This is the right-hand end of a paper drill's control console. It closes the housing, lets cooling air out, passes the cables to the moving bridge and carries the air regulator. One per machine, 120 a year.

Measure y rearward and z up from the console's lower rear corner.
- The bent skin that it closes has its outer corners at (0,0), (-245,0), (-245,380), (-36.6,460) and (0,460). The middle three of these corners are bends with an outer radius of 3.
- A 120 mm fan on the opposite wall blows in at (-132,183).
- Fingers must not reach the live parts inside.
- Seven cables leave at (-50,305) through a rubber grommet made for a 48 mm hole.
- The regulator, 0.52 kg, hangs outside on two M5 screws at y = -92 and -48, z = 160. Its shut-off valve lies close to the wall as far forward as y = -122.

A flat plate is enough, because the skin that it is welded to stiffens its edge. It is 1.5 mm DC01 steel, laser-cut. The outline follows the skin's outside, with its three bent corners rounded to 3 mm so that the weld dresses flush.

Air leaves through eleven slots of 80 x 6 mm, stacked 14 mm apart and centred at z = 180, across from the fan. Together they open about 52 cm². At 6 mm wide they keep a finger out without a separate grille. They end at y = -130, which leaves 8 mm to the regulator's shut-off valve, so the valve doesn't cover them.

The cable hole is 48 mm to suit the grommet. The regulator's two holes are 6.4 mm and take pressed-in M5 nuts, so it is screwed on from outside.

CAD program (CadQuery, mm):

```python
"""Console right wall."""

from math import radians, tan
import cadquery as cq


def row(count, step):
    return [(k - (count - 1) / 2) * step for k in range(count)]


clinch_hole = {4: 5.4, 5: 6.4}
shell_t = 1.5
grommet_hole = 48
table_z = 800
console_d, console_z0, desk_z0, desk_angle = 245, 340, 720, 21
desk_y1 = -console_d + (table_z - desk_z0) / tan(radians(desk_angle))
outlet_y, outlet_zs, outlet_size = -170, [520 + z for z in row(11, 14)], (80, 6)
console_exit = (-50, 645)  # cables to the bridge
regulator_at, regulator_holes = (-70, 500), row(2, 44)

console_profile = [(0, table_z - console_z0), (desk_y1, table_z - console_z0), (-console_d, desk_z0 - console_z0), (-console_d, 0), (0, 0)]

wall = (
    cq.Workplane("YZ")
    .polyline(console_profile)
    .close()
    .extrude(shell_t)
    .edges("|X and (not >Y)")
    .fillet(2 * shell_t)
)
wall = (
    wall.copyWorkplane(cq.Workplane("YZ"))
    .pushPoints([(outlet_y, z - console_z0) for z in outlet_zs])
    .slot2D(*outlet_size)
    .cutBlind(shell_t)
    .pushPoints([(console_exit[0], console_exit[1] - console_z0)])
    .circle(grommet_hole / 2)
    .cutBlind(shell_t)
    .pushPoints([(regulator_at[0] + y, regulator_at[1] - console_z0) for y in regulator_holes])
    .circle(clinch_hole[5] / 2)
    .cutBlind(shell_t)
)

result = wall
```
